- Turns air pressure into thrust in a 32 mm bore: 804 N at 1.0 MPa. Other parts guide the slide, so it must not touch the wall.
- Screws onto a rod with a 16 mm shoulder, a pilot of 11.97 mm, 2.1 long, and an M10 x 1 thread that ends 14.3 mm from the shoulder. It is tightened to 12 N m, with anaerobic adhesive that locks the thread and seals it between the two chambers.
- Carries a double-acting seal of 32 x 25 x 2.2 mm and a split magnet ring of 31 x 25 x 2.8 mm, which a switch outside the housing must sense.
- On each face a soft bumper snaps on; its inner lip is 19 mm in bore and 1 mm thick, under a 21 mm mouth.
- Every millimetre of its length adds to the cylinder's. 2,000 a year.

Aluminium is non-magnetic, so the magnet's field reaches the switch. 6061-T6 bar is turned with pilot, thread and grooves in one chucking, which keeps the seal groove true to the rod.

At 31.8 mm the piston clears the bore by 0.1 mm a side. Two grooves with 25 mm roots, 2.8 mm for the seal and 3 mm for the magnet, and three lands of 2, 1.2 and 1 mm add up to 10 mm. A hub 1.8 mm high stands on each face, with a 19 mm neck behind a 20.4 mm lip for the bumper to snap over. The hubs also lengthen the thread: about 10 mm is engaged. The pilot bore is 2.4 mm deep, so the rod's shoulder seats first. Two 2.5 mm holes in the rear face take a pin spanner for the 12 N m.

The part in CadQuery (millimetres):

```python
"""Piston. The rear flange lies on z = 0; the rod enters from the top."""

import math
import cadquery as cq

BORE = 32
EDGE = 0.3  # broken edges
DRILL_POINT = 118
PISTON_D, PISTON_ROOT_D = BORE - 0.2, 25
REAR_LAND, MIDDLE_LAND, FRONT_LAND = 2, 1.2, 1  # the rear one keeps the seal off an air hole in the bore, which at home reaches 1 mm past the rear flange face, when the bumper gives
PISTON_SEAL_GROOVE_W = 2.8
MAGNET_GROOVE_W = 3
MAGNET_AT = REAR_LAND + PISTON_SEAL_GROOVE_W + MIDDLE_LAND
PISTON_L = MAGNET_AT + MAGNET_GROOVE_W + FRONT_LAND
HUB_NECK_D, HUB_NECK_L, HUB_LIP_D, HUB_L = 19, 1, 20.4, 1.8
SPANNER_HOLE_D, SPANNER_HOLE_DEPTH, SPANNER_PITCH = 2.5, 4, 14.5
PILOT_D = 12
PILOT_DEPTH = 2.4
SPIGOT_THREAD = 10


def drilled(d, depth):
    """The room that a twist drill leaves above z = 0."""
    point = d / 2 / math.tan(math.radians(DRILL_POINT / 2))
    return (
        cq.Workplane("XZ")
        .polyline([(0, 0), (d / 2, 0), (d / 2, depth), (0, depth + point)])
        .close()
        .revolve(360, (0, 0), (0, 1))
    )


def groove(root_d, outer_d, z, width):
    """The room of a ring groove that starts at z."""
    return cq.Workplane("XY", origin=(0, 0, z)).circle(outer_d / 2).circle(root_d / 2).extrude(width)


hub = (
    cq.Workplane("XY", origin=(0, 0, -HUB_L))
    .circle(HUB_LIP_D / 2)
    .extrude(PISTON_L + 2 * HUB_L)
    .edges("%CIRCLE")
    .chamfer(EDGE)
)
piston = (
    cq.Workplane("XY")
    .circle(PISTON_D / 2)
    .extrude(PISTON_L)
    .edges("%CIRCLE")
    .chamfer(EDGE)
    .union(hub)
    .cut(groove(PISTON_ROOT_D, BORE, REAR_LAND, PISTON_SEAL_GROOVE_W))
    .cut(groove(PISTON_ROOT_D, BORE, MAGNET_AT, MAGNET_GROOVE_W))
)
for z in (-HUB_NECK_L, PISTON_L):  # necks that hold the bumpers
    piston = piston.cut(groove(HUB_NECK_D, BORE, z, HUB_NECK_L))

piston = (
    piston.faces(">Z")
    .workplane(origin=(0, 0, 0))
    .cboreHole(SPIGOT_THREAD, PILOT_D, PILOT_DEPTH)
    .faces(">Z")
    .edges(cq.selectors.RadiusNthSelector(0))
    .chamfer(EDGE)
)
for x in (-SPANNER_PITCH / 2, SPANNER_PITCH / 2):  # for a pin spanner
    piston = piston.cut(drilled(SPANNER_HOLE_D, SPANNER_HOLE_DEPTH).translate((x, 0, -HUB_L)))

result = piston
```
